- Moving table plate: it joins a toothed drive plate above to a guide rail below.
- Datum: centre of the face on which the toothed plate lies; X along the rail.
- Toothed plate: 107 mm square; M4 threads in its underside at x, y = ±40; holes for 4 mm dowels at (−40, −20) and (40, 25). Its grooves must lie along the rail.
- Rail: 15 wide, 166 long, foot 9.5 mm below the datum; M4 screws at x = −60, 0 and 60 from below.
- Stops: M4 screws from below at x = ±81, y = ±15; a pair takes 59 N along X.
- Payload: 1 kg, screwed on underneath between y = −31 and −65.
- Gears pass 11 mm above the datum plane.
- It travels 49 mm each way in X and Y and must stay inside a 300 mm square.
- Dry room; yearly need 3.

This plate passes the rail's direction on to the grooves, so the rail seat and dowel holes are milled in one set-up. 6061 keeps the moving mass low.

At 180 × 130 mm it reaches past the 166 mm rail and its stops, and at full travel it extends 139 mm from the frame's centre, inside the 150 mm allowed. It is 11 mm thick. The seat takes 1.5 mm of that and has one wall against which the rail is held.

The toothed plate is screwed on from below, so its teeth stay free of holes. The heads sit in counterbores 4.4 mm deep, over 6.6 mm of metal. The dowels are pressed into 3.98 mm holes, placed off symmetry so that the plate goes on only one way.

The wings carry M4 threads at x = ±65 and ±80, y = ±30 and ±45; those at y = −45 hold the payload. Rows of M3 holes run along both long edges.

The model, in CadQuery:

```python
"""Carrier."""

import cadquery as cq

CLEAR = {2: 2.4, 3: 3.4, 4: 4.5, 5: 5.5}
BREAK, FINE_BREAK = 0.5, 0.3  # edge breaks and lead-ins
DOWEL_PRESS = 3.98
RAIL_L = 166
RAIL_W = 15
RAIL_PITCH = 60
RAIL_SEAT_DEEP, RAIL_SEAT_PLAY, RAIL_SEAT_R = 1.5, 0.1, 3
STOP_ALONG, STOP_ACROSS = 81, 15
CARRIER_L, CARRIER_W, CARRIER_T, CARRIER_CORNER = 180, 130, 11, 3
WING_COLUMNS, WING_ROWS = (65, 80), (30, 45)
EDGE_ROW, EDGE_PITCH = 61, 26
PLATE_SCREW_PITCH, PLATE_DOWELS = 80, [(-40, -20), (40, 25)]  # offset, so that it goes on one way
PLATE_SINK_D = 8
PLATE_SINK = 4.4


def grid(along, across, centre=(0, 0)):
    """The four corners of a rectangle of holes."""
    return [(centre[0] + i * along / 2, centre[1] + j * across / 2) for i, j in ((-1, -1), (1, -1), (1, 1), (-1, 1))]


RAIL_HOLES = [-RAIL_PITCH, 0, RAIL_PITCH]
STRIP_SCREWS = [(k - 1.5) * EDGE_PITCH for k in range(4)]
CARRIER_M4 = ([p for x in WING_COLUMNS for y in WING_ROWS for p in grid(2 * x, 2 * y)] + [(x, 0) for x in RAIL_HOLES]
              + grid(2 * STOP_ALONG, 2 * STOP_ACROSS))
CARRIER_M3 = [p for x in (*STRIP_SCREWS[2:], *WING_COLUMNS) for p in grid(2 * x, 2 * EDGE_ROW)]
PLATE_SCREWS = grid(PLATE_SCREW_PITCH, PLATE_SCREW_PITCH)


def rail_seat():
    """The room of a rail's seat along X, in the underside of the carrier."""
    return (
        cq.Workplane("XY", origin=(0, -RAIL_SEAT_PLAY / 2, -CARRIER_T))  # from the shoulder
        .rect(RAIL_L + 2 * RAIL_SEAT_R, RAIL_W + RAIL_SEAT_PLAY)
        .extrude(RAIL_SEAT_DEEP)
        .edges("|Z")
        .fillet(RAIL_SEAT_R)
    )


carrier = (
    cq.Workplane("XY")
    .rect(CARRIER_L, CARRIER_W)
    .extrude(-CARRIER_T)
    .edges("|Z")
    .chamfer(CARRIER_CORNER)
    .faces("<Z or >Z")
    .edges()
    .chamfer(BREAK)
)

# the rail's seat, with its lead-in
mouth = cq.selectors.BoxSelector(
    (-RAIL_L / 2 - RAIL_SEAT_R - 1, -RAIL_W, -CARRIER_T - 0.1),
    (RAIL_L / 2 + RAIL_SEAT_R + 1, RAIL_W, -CARRIER_T + 0.1),
)
carrier = carrier.cut(rail_seat()).edges(mouth).chamfer(FINE_BREAK)

for size, holes in ((4, CARRIER_M4), (3, CARRIER_M3), (DOWEL_PRESS, PLATE_DOWELS)):
    carrier = carrier.faces(">Z").workplane(origin=(0, 0, 0)).pushPoints(holes).hole(size)

carrier = (
    carrier.faces("<Z")
    .workplane(origin=(0, 0, -CARRIER_T))
    .pushPoints(PLATE_SCREWS)
    .cboreHole(CLEAR[4], PLATE_SINK_D, PLATE_SINK)
)

result = carrier
```
